An ultrasound scanning robot has an upright lift screw, and this post holds the screw's motor bracket and thrust block one above the other. Measured from the top of the base plate, the bracket sits from 57 to 65 mm and the thrust block from 96.5 to 108 mm. Both have a flat back 22 mm behind the screw's axis, with a 3 mm dowel pin in the middle and an M4 thread on each side of it, 17 mm apart on the bracket and 22 mm on the block.

The screw pushes or pulls on the thrust block with up to 230 N along its axis, and the two must stay in line across a small coupling. The base is a 10 mm aluminium plate that can be drilled from below. We need two a year, for indoor use.

Both neighbours have to share one straight face, so the post is a plain flat bar of aluminium 6061-T6, milled to 50 x 10 x 114 mm. One face locates bracket and block, and a 3.02 mm hole for each dowel sets them on the same centre line. Each can still turn about its one dowel by the play of its screws, 1.7 degrees on the bracket and 1.3 on the block, so both are set square to the bar's edge before the screws are tightened. The screws pass through 4.5 mm holes from behind, where a key reaches them.

The 230 N acts 27 mm in front of the bar's middle, which bends it with 6.2 N m. At the bracket's row of holes 38 mm of width is left, so the stress is 6,200/(38 × 10²/6) = 10 MPa. The 10 mm thickness also gives room for two M6 threads in the foot, 30 mm apart, so the post is held from under the base and needs no flange. The top corners are rounded to 6 mm.

The part in FreeCAD (millimetres):

```python
"""Lift post."""

import FreeCAD as App
import Part
from FreeCAD import Vector

DOWN = Vector(0, 0, -1)
FRONT = Vector(0, -1, 0)
SIDES = (-1, 1)
PITCH = {2: 0.4, 2.5: 0.45, 3: 0.5, 4: 0.7, 5: 0.8, 6: 1}
CLEARANCE = {2: 2.4, 2.5: 2.9, 3: 3.4, 4: 4.5, 5: 5.5, 6: 6.6}
DRILL_POINT = 0.3  # height of a 118 degree point, in diameters
dowel_d = 3
dowel_slip = dowel_d + 0.02
foot_h = 3
base_t = 10
deck = foot_h + base_t
bracket_t = 8
bracket_bolt_x = 8.5
screw_bearing = (6, 15, 5)  # 696
block_z = 39.5
block_wall = 1.5
block_bolt_x = 11
block_t = block_wall + 2 * screw_bearing[2]
drive_bolts = [(s * x, z) for x, z in ((bracket_bolt_x, bracket_t / 2), (block_bolt_x, block_z + block_t / 2)) for s in SIDES]
drive_dowels = (bracket_t / 2, block_z + block_t / 2)
lift_motor_z = 70
post_t, post_w, post_h, post_bolt_x = 10, 50, 114, 15


def drill(points, way, d, depth):
    return [Part.makeCylinder(d / 2, depth, point, -way) for point in points]


def tap(points, way, m, depth):
    """A blind thread, drilled three pitches deeper."""
    core, drilled = m - PITCH[m], depth + 3 * PITCH[m]
    tools = []
    for point in points:
        thread = Part.makeCylinder(m / 2, depth, point, -way)
        bore = Part.makeCylinder(core / 2, drilled - depth, point - way * depth, -way)
        tip = Part.makeCone(core / 2, 0, DRILL_POINT * core, point - way * drilled, -way)
        tools.append(thread.fuse([bore, tip]))
    return tools


post = Part.makeBox(post_w, post_t, post_h, Vector(-post_w / 2, 0, 0))
top_corners = [
    e for e in post.Edges
    if abs(e.CenterOfMass.z - post_h) < 1e-6 and abs(abs(e.CenterOfMass.x) - post_w / 2) < 1e-6
]
post = post.makeFillet(6, top_corners)

holes = drill([Vector(x, 0, lift_motor_z - deck + z) for x, z in drive_bolts], FRONT, CLEARANCE[4], post_t)
holes += drill([Vector(0, 0, lift_motor_z - deck + z) for z in drive_dowels], FRONT, dowel_slip, post_t)
holes += tap([Vector(s * post_bolt_x, post_t / 2, 0) for s in SIDES], DOWN, 6, 12)

result = post.cut(holes)
Part.show(result)
```
